- Holds a top rail above a main rail near the nose of a walk-behind concrete screed. There is one on each side of the frame.
- The main rail's top face is the datum. The top rail's underside lies 362 mm above it.
- Both rails are 40 mm wide steel tubes that run fore and aft, one straight above the other.
- The screed head pulls on a bracket that is tied to the top of the frame. Worked down to one post, this is 670 N forward at its upper end. Assume no help from the rest of the frame.
- Outdoors, with rain and cement splash. The frame is coated as a whole.
- 120 a year.

The gap sets the length at 362 mm. I take the rails' own 40 mm width, so the post's sides lie flush with theirs and its ends are plain square saw cuts.

S235 square tube with a 2 mm wall is enough. As a cantilever the post bends with 670 N × 362 mm = 243 N m, which is about 70 MPa in this section. Welded at both ends, it will see less.

The rails close both ends, so one 5 mm hole, 20 mm above the lower end, vents the tube while it is welded. It goes through one wall only. Saw and drill are all it needs.

The model, in FreeCAD:

```python
"""Front post."""

import FreeCAD as App
import Part
from FreeCAD import Vector

TYRE_D = 660
AXLE_Z = TYRE_D / 2
HOUSING_H = 156
HOUSING_TOP = AXLE_Z + HOUSING_H / 2
TUBE = 40
TUBE_WALL = 2
TUBE_R = 4
VENT_D = 5
HALF = TUBE / 2
MAIN_Z = HOUSING_TOP + HALF
TOP_Z = 830


def rounded_bar(w, h, r, length):
    """Upright bar centred on the Z axis, with rounded corners."""
    bar = Part.makeBox(w, h, length, Vector(-w / 2, -h / 2, 0))
    upright = [e for e in bar.Edges if e.BoundBox.ZLength > length / 2]
    return bar.makeFillet(r, upright)


TUBE_SIDE = Vector(1, 0, 0)
length = TOP_Z - MAIN_Z - TUBE
w = TUBE
h = TUBE
wall = TUBE_WALL
r = TUBE_R

outer = rounded_bar(w, h, r, length)
inner = rounded_bar(w - 2 * wall, h - 2 * wall, r - wall, length)
part = outer.cut(inner)

# Vent through one wall
vent = Part.makeCylinder(VENT_D / 2, 2 * wall, Vector(w / 2, 0, HALF), -TUBE_SIDE)
part = part.cut(vent)

result = part
Part.show(result)
```
